- Last idler of a servo's train: one set of teeth is driven, the other turns the output. It spins loose on a fixed 1.2 mm steel pin.
- Heights in mm from its lower thrust face. Both mates turn about one axis, 7 mm from the pin, and have involute teeth with a 20° pressure angle.
- Driven by: 8 teeth, module 0.4, profile shift 0.25, 4.1 over the tips, teeth from -0.4 to 2.4. Reduction 3.375:1.
- Drives: output wheel, 21 teeth, module 0.5, profile shift -0.2, 11.1 over the tips, 2.6 to 7.6. Reduction 3:1. The output stalls at 0.15 N m.
- Thrust faces at -0.05 (a 2.3 mm hub) and 7.95.
- Room across the lower teeth: 11.6. Across the upper teeth, from 5.85 up: 4.95.
- Greased, up to 267 rpm, both directions.
- Quantity: 200,000 yearly.

This gear carries the highest tooth load of the train: 150 / 5.25 = 29 N on the output wheel. Its pinion has 7 teeth of module 0.5, long enough to cover the whole 5 mm of that wheel. I estimate 50 MPa at the roots at stall, against 65 MPa yield for acetal; that is to be tested.

The driven wheel has 27 teeth and is 2.3 mm thick, which leaves 0.3 mm under the output wheel. Moulded solid, it would be much thicker than the rest and could sink out of round. A ring-shaped recess leaves a 1.3 mm web inside a rim of about 1 mm.

Wheel, pinion and 1.23 mm bore form in one mould half, so they run true. Three gates break off in sunk wells underneath. A smooth hub on top brings the height to 7.9 mm, with 0.05 mm of play at each end, and keeps the teeth off the upper thrust face.

CAD program (CadQuery, mm):

```python
"""Third gear."""

from math import acos, cos, degrees, hypot, pi, radians, sin, sqrt, tan
import cadquery as cq

SMALL_LEAD_IN = 0.15
PIN_CENTRES = 7


class Mesh:
    def __init__(self, centres, module, pinion, wheel, shift, backlash, pinion_tip, wheel_tip, way=0):  # way: from pinion to wheel, degrees off +x
        self.centres = centres
        self.module = module
        self.pinion = pinion
        self.wheel = wheel
        self.shift = shift
        self.backlash = backlash
        self.pinion_tip = pinion_tip
        self.wheel_tip = wheel_tip
        self.way = way


PRESSURE_ANGLE, TIP_CLEARANCE = 20, 0.3  # degrees, and a share of the module
MESH_3 = Mesh(PIN_CENTRES, 0.4, 8, 27, 0.25, 0.04, 4.1, 11.3, way=180)  # second to third gear
MESH_4 = Mesh(PIN_CENTRES, 0.5, 7, 21, 0.2, 0.05, 4.65, 11.1)  # third gear to output
FACE_1, FACE_2, FACE_3, FACE_4 = 0.8, 1, 2.3, 5  # wheel widths
WHEEL_GAP, OUTPUT_GAP = 0.4, 0.3  # between wheels that overlap; end float and tilt leave 0.13 and 0.09
RUN, END_PLAY = 0.03, 0.05  # play of the running bores on the diameter, and at each thrust face
HUB_D, HUB_H = 2.3, 0.15  # thrust hub on each pinion, which keeps its teeth off the next gear
WEB_3, WEB_3_D = 1.3, (5, 7.6)  # web of the third gear
GATES, WELL_D, WELL_DEPTH = 3, 1.2, 0.25  # wells under each wheel, in which the gates break off
WELL_R = 3
H_DECK = 18.4
PIN_BOSS_H = 0.2
H_GEAR_1 = H_DECK + PIN_BOSS_H + END_PLAY
H_GEAR_2 = H_GEAR_1 + FACE_1 + WHEEL_GAP
H_GEAR_3 = H_GEAR_2 + FACE_2 + WHEEL_GAP
H_OUTPUT = H_GEAR_3 + FACE_3 + OUTPUT_GAP
H_PIN_PAD = H_OUTPUT + FACE_4 + OUTPUT_GAP + END_PLAY
PIN_D = 1.2
PINION_CHAMFER = 0.1


def polar(radius, angle):
    return radius * cos(radians(angle)), radius * sin(radians(angle))


def involute(angle):
    return tan(angle) - angle


def toothing(mesh, teeth, shift, tip_d, mate_tip_d, first):
    """Outline of an involute spur gear with full-round roots and a tooth at the angle first; each of a pair gives half the backlash."""
    alpha, step = radians(PRESSURE_ANGLE), 360 / teeth
    pitch_r = mesh.module * teeth / 2
    base_r, tip_r = pitch_r * cos(alpha), tip_d / 2
    root_r = mesh.centres - mate_tip_d / 2 - TIP_CLEARANCE * mesh.module
    thickness = mesh.module * (pi / 2 + 2 * shift * tan(alpha)) - mesh.backlash / 2

    def half(radius):
        return degrees(thickness / (2 * pitch_r) + involute(alpha) - involute(acos(min(base_r / radius, 1))))

    round_r = mesh.module / 2
    for _ in range(20):  # the round that touches the root circle and both flanks
        round_r = (round_r + base_r * radians(step / 2 - half(root_r + round_r))) / 2
    foot_r = hypot(base_r, max(sqrt(max((root_r + round_r) ** 2 - base_r ** 2, 0)) - round_r, 0))
    middle_r = foot_r + (tip_r - foot_r) * 0.45
    outline = cq.Workplane("XY").moveTo(*polar(foot_r, first - half(foot_r)))
    for k in range(teeth):
        at = first + k * step
        outline = (
            outline
            .threePointArc(polar(middle_r, at - half(middle_r)), polar(tip_r, at - half(tip_r)))
            .threePointArc(polar(tip_r, at), polar(tip_r, at + half(tip_r)))
            .threePointArc(polar(middle_r, at + half(middle_r)), polar(foot_r, at + half(foot_r)))
            .threePointArc(polar(root_r, at + step / 2), polar(foot_r, at + step - half(foot_r)))
        )
    return outline.close()


def pinion_outline(mesh):
    """A tooth points at the wheel."""
    return toothing(mesh, mesh.pinion, mesh.shift, mesh.pinion_tip, mesh.wheel_tip, mesh.way)


def wheel_outline(mesh):
    """A gap faces the pinion."""
    alpha, teeth = radians(PRESSURE_ANGLE), mesh.pinion + mesh.wheel
    working = acos(mesh.module * teeth * cos(alpha) / (2 * mesh.centres))
    both_shifts = teeth * (involute(working) - involute(alpha)) / (2 * tan(alpha))
    return toothing(mesh, mesh.wheel, both_shifts - mesh.shift, mesh.wheel_tip, mesh.pinion_tip, mesh.way + 180 + 180 / mesh.wheel)


def gate_wells(radius):
    """Sunk into a wheel's underside, so that no gate stands above it"""
    well = cq.Solid.makeCone(WELL_D / 2, (WELL_D - WELL_DEPTH) / 2, WELL_DEPTH)
    return cq.Workplane("XY").polarArray(radius, 0, 360, GATES).eachpoint(lambda loc: well.moved(loc))


height = H_PIN_PAD - END_PLAY - H_GEAR_3
bore_r, teeth_h = (PIN_D + RUN) / 2, height - HUB_H

# the teeth's ends lead into the next wheel
end_r = MESH_4.pinion_tip / 2 - PINION_CHAMFER
pinion = (
    pinion_outline(MESH_4)
    .extrude(teeth_h)
    .intersect(cq.Workplane(obj=cq.Solid.makeCone(end_r + teeth_h, end_r, teeth_h)))
)

web_recess = (
    cq.Workplane("XY", origin=(0, 0, WEB_3))
    .circle(WEB_3_D[1] / 2)
    .circle(WEB_3_D[0] / 2)
    .extrude(FACE_3)
)

gear = (
    wheel_outline(MESH_3)
    .extrude(FACE_3)
    .cut(web_recess)
    .union(pinion)
    .union(cq.Workplane("XY").circle(HUB_D / 2).extrude(height))
    .faces("<Z")
    .workplane(origin=(0, 0, 0))
    .cskHole(2 * bore_r, 2 * (bore_r + SMALL_LEAD_IN), 90)
    .cut(gate_wells(WELL_R))
)

result = gear
```
